The first reduction of a 1 kW drum motor needs a wheel that takes its drive from a 15-tooth helical pinion at 2,800 rpm, with a normal module of 1, a right-hand helix of 15.3 degrees, a profile shift of +0.3 and a face 16 mm wide, and slows it by 53 to 15. The wheel sits on a 15 mm countershaft, 35.25 mm from the pinion's axis, between a 17 mm shoulder and a circlip 18 mm apart, and drives the shaft by a 5 x 5 x 16 key. The drum's shell, bored to 130 mm about the pinion's axis, turns close by; rotor torque is 3.4 N m running and 13.5 N m at a direct start, all in oil, and 2,000 wheels are made a year.

A direct start loads the teeth with 13.5 N m / 7.8 mm = 1,730 N. I use 16MnCr5, hobbed and case hardened, for a hard flank on a tough core. The bore is ground afterwards, because hardening moves it.

The wheel has 53 teeth with a shift of -0.3. This cancels the pinion's +0.3 and keeps the centres at 35.25. It measures 56.3 over the tips and clears the shell by 65 - 35.25 - 28.2 = 1.6 mm.

The face is 14 wide. At this helix one tooth pitch takes π / sin 15.3° = 11.9 mm of width, so the next tooth is always in mesh before the last one leaves, which keeps the gear quiet at motor speed. The pinion overlaps it by 1 mm each side.

A hub 28 across adds 4 mm. The resulting 18 fills the place between shoulder and circlip and covers the whole 16 mm key, which the toothed part alone would not.

The model, in build123d:

```python
"""Input wheel."""

import math
from build123d import *

def C(size):
    return chamfer, size


def R(size):
    return fillet, size


WHEEL_KEY = (5, 5, 16, 3, 2.3)
PRESSURE_ANGLE, BACKLASH = 20, 0.08
INPUT_MODULE, ROTOR_TEETH, WHEEL_TEETH, INPUT_SHIFT = 1, 15, 53, 0.3
OUTPUT_MODULE = 1.5
PINION_TEETH = 25
RIM_TEETH = 72
CENTRES = OUTPUT_MODULE * (RIM_TEETH - PINION_TEETH) / 2
HELIX = math.degrees(math.acos(INPUT_MODULE * (ROTOR_TEETH + WHEEL_TEETH) / 2 / CENTRES))
WHEEL_W = 14
WHEEL_HUB_D = 28
WHEEL_HUB_L = 4
WHEEL_BORE = 15
WHEEL_L = WHEEL_HUB_L + WHEEL_W


def pitch_d(module, teeth, helix=0):
    return module * teeth / math.cos(math.radians(helix))


WHEEL_D = pitch_d(INPUT_MODULE, WHEEL_TEETH, HELIX) + 2 * INPUT_MODULE * (1 - INPUT_SHIFT)
WHEEL_OUTSIDE = [(WHEEL_HUB_D, 0, C(0.5)), (WHEEL_HUB_D, WHEEL_HUB_L, R(1)), (WHEEL_D, WHEEL_HUB_L), (WHEEL_D, WHEEL_L)]


def half_section(corners):
    with BuildSketch(Plane.XZ) as section:
        Polygon(*[(d / 2, z) for d, z, *_ in corners], align=None)
        for d, z, (edge, size) in [corner for corner in corners if len(corner) == 3]:
            edge(section.vertices().sort_by_distance((d / 2, z))[0], size)
    return section.sketch.faces()[0]


def hub_keyway(key, bore, start, length):
    return Solid.make_box(bore / 2 + key[4], key[0], length, Plane((0, -key[0] / 2, start)))


def tooth_outline(module, teeth, shift=0, helix=0, addendum=1, dedendum=1.25, backlash=BACKLASH):
    """The transverse section of involute teeth, with one tooth on +x."""
    pitch_r = pitch_d(module, teeth, helix) / 2
    angle = math.atan(math.tan(math.radians(PRESSURE_ANGLE)) / math.cos(math.radians(helix)))
    base_r, tip_r, root_r = pitch_r * math.cos(angle), pitch_r + module * (addendum + shift), pitch_r - module * (dedendum - shift)
    half_at_base = (math.pi / 2 + 2 * shift * math.tan(math.radians(PRESSURE_ANGLE))) / teeth - backlash / 2 / pitch_r + math.tan(angle) - angle

    def flank(r, side):
        roll = math.acos(min(1, base_r / r))
        return Vector(r, 0).rotate(Axis.Z, side * math.degrees(half_at_base - math.tan(roll) + roll))

    radii = [root_r + (tip_r - root_r) * i / 5 for i in range(6)]
    tooth = [Edge.make_spline([flank(r, -1) for r in radii]),
             Edge.make_three_point_arc(flank(tip_r, -1), (tip_r, 0), flank(tip_r, 1)),
             Edge.make_spline([flank(r, 1) for r in radii[::-1]]),
             Edge.make_line(flank(root_r, 1), flank(root_r, -1).rotate(Axis.Z, 360 / teeth))]
    return Face(Wire([edge.rotate(Axis.Z, 360 * i / teeth) for i in range(teeth) for edge in tooth]))


def helical_teeth(teeth, shift, helix, start, width):
    """Teeth of the input stage, with one on +x at half their width."""
    twist = math.degrees(2 * width * math.tan(math.radians(helix)) / pitch_d(INPUT_MODULE, teeth, helix))
    section = Location((0, 0, start), -twist / 2) * tooth_outline(INPUT_MODULE, teeth, shift, helix)
    return Solid.extrude_linear_with_rotation(section, (0, 0, start), (0, 0, width), twist)


with BuildPart() as wheel:
    revolve(half_section([(0, 0), *WHEEL_OUTSIDE[:2], (WHEEL_HUB_D + 4, WHEEL_HUB_L), (WHEEL_HUB_D + 4, WHEEL_L), (0, WHEEL_L)]), Axis.Z)
    add(helical_teeth(WHEEL_TEETH, -INPUT_SHIFT, -HELIX, WHEEL_HUB_L, WHEEL_W))
    Hole(WHEEL_BORE / 2)
    add(hub_keyway(WHEEL_KEY, WHEEL_BORE, 0, WHEEL_L), mode=Mode.SUBTRACT)

result = wheel.part
```
